- The pin locks the moving jaw of a band saw's vise to the push bar of its hydraulic cylinder. To suit another bar, the operator draws it by hand, slides the jaw and drops the pin into another hole of the push bar.
- Heights count from the flat seat in the jaw on which the pin rests. This seat is 36 mm across and open above.
- Jaw with its keep plate: upright bore of 20 mm, from 0 down to -67.1 mm.
- Push bar: 20 mm through hole, from -67.5 to -92.5 mm. The bar slides over supports that lie only 0.05 mm under it.
- Load: 17.6 kN, level, from the push bar (80 mm bore at 35 bar).
- Coolant, oil and chips; gloved hands.
- 300 a year.

The cylinder's 17.6 kN crosses from bar to jaw in one plane. Shear there is modest: 17,600 N / 311 mm² = 57 N/mm². Bending decides, because the bar's force acts about 12.6 mm below the keep plate: 17,600 x 12.6 / 774 mm³ = 287 N/mm². S235 would yield, so the pin is turned from heat-treated 42CrMo4 bar and blackened.

The shank is 19.9 mm thick and drops freely into the 20 mm holes; a 2 mm chamfer finds them. It is 92 mm long and ends 0.5 mm above the bar's underside. If it stood out below, it would catch on the supports as the jaw moves.

Under the head, a 3 mm relief of 19 mm diameter lets the head lie flat on its seat. The grip has two 32 mm collars with an 18 mm long neck between them, 16 mm thick, so that gloved fingers can pull under the upper collar.

The model, in FreeCAD:

```python
"""Jaw pin."""

import FreeCAD as App
import Part
from FreeCAD import Vector

PIN_D = 20
PIN_HEAD_D, PIN_NECK, PIN_RELIEF = 32, (6, 24), 3


def turned(profile):
    """A profile of (radius, z) revolved about z."""
    points = [Vector(r, 0, z) for r, z in profile]
    section = Part.Face(Part.makePolygon(points + points[:1]))
    return section.revolve(Vector(0, 0, 0), Vector(0, 0, 1), 360)


def stepped(start, *steps, lead):
    """A shaft along z: each step is a diameter and the z at which it ends; lead chamfers both ends."""
    profile, z = [], start
    for d, end in steps:
        profile, z = profile + [(d / 2, z), (d / 2, end)], end
    first, last = profile[0][0], profile[-1][0]
    profile = [(first - lead, start), (first, start + lead), *profile[1:-1], (last, z - lead), (last - lead, z)]
    return turned([(0, start), *profile, (0, z)])


result = stepped(
    -92,
    (PIN_D - 0.1, -PIN_RELIEF),
    (PIN_D - 1, 0),
    (PIN_HEAD_D, PIN_NECK[0]),
    (PIN_HEAD_D / 2, PIN_NECK[1]),
    (PIN_HEAD_D, 36),
    lead=2,
)
Part.show(result)
```
